A 45 kg vacuum pump is lifted by a single eye bolt. This part carries the eye bolt above the pipework and passes the load to the pump's iron body. It also helps to hold down the inlet plate.

Datum: top face of the inlet plate.

- Plate 5 mm thick with an 8.5 mm hole, on a 0.9 mm gasket; below it an M8 thread, 15 mm deep, in the iron body.
- Eye bolt: M8, shank 15 mm long. The lower edge of its 20 mm hole is 7 mm above its seat.
- A pipe clamp close by reaches 59 mm above the plate, and the hook must pass over it.
- Load: 450 N, about 10° off this part's axis, as the pump hangs tilted.
- Tightened with a spanner; stands in a damp workshop.
- Quantity: 3,000 a year.

Hexagon bar, 17 mm across flats, gives the spanner its grip over the whole length, so only the ends need turning. The material is C45, zinc plated against damp.

The post is 58 mm high. That puts the lower edge of the eye's hole at 65 mm, 6 mm above the clamp. The top is tapped M8 to 17 mm, so the 15 mm shank seats before it bottoms.

Below, an 18 mm M8 stud passes the plate and gasket and enters the iron by 12 mm, about one and a half diameters. The hexagon's end face presses on the plate. A relief 2 mm long under that face lets the thread run out within the plate's hole. It is the weakest section: 6.3 mm diameter, 31 mm², so 450 N gives about 14 MPa. The tilt adds 78 N × 85 mm = 6.6 N·m, which the clamped hexagon face must take.

CAD program (build123d, mm):

```python
"""Eye post."""

from build123d import *

PITCH = {3: 0.5, 5: 0.8, 6: 1, 8: 1.25, 10: 1.5}
POST_AF = 17
POST_H = 58
POST_STUD = 18
POST_TAPPED = 17
UP, DOWN = (Align.CENTER, Align.CENTER, Align.MIN), (Align.CENTER, Align.CENTER, Align.MAX)


def level(z):
    return Plane.XY.offset(z)


def holes(plane, places, d, depth):
    """Holes into the plane; a negative depth goes along its normal."""
    with Locations(plane), Locations(*places):
        Cylinder(d / 2, abs(depth), align=DOWN if depth > 0 else UP, mode=Mode.SUBTRACT)


def tapped(plane, places, d, depth):
    """Blind threads, with the tap drill's hole two pitches deeper."""
    holes(plane, places, d, depth)
    holes(plane, places, round(d - PITCH[d], 1), depth + 2 * PITCH[d] * (1 if depth > 0 else -1))


def turned(*profile):
    """A solid of revolution about z through the points (r, z)."""
    with BuildPart() as part:
        with BuildSketch(Plane.XZ):
            Polygon(*profile, align=None)
        revolve(axis=Axis.Z)
    return part.part


with BuildPart() as post:
    with BuildSketch():
        RegularPolygon(POST_AF / 2, 6, major_radius=False)
    extrude(amount=POST_H)
    add(turned((0, -POST_STUD), (3.1, -POST_STUD), (4, 0.9 - POST_STUD), (4, -2), (3.15, -2), (3.15, 0), (0, 0)))
    tapped(level(POST_H), [(0, 0)], 8, POST_TAPPED)

result = post.part
```
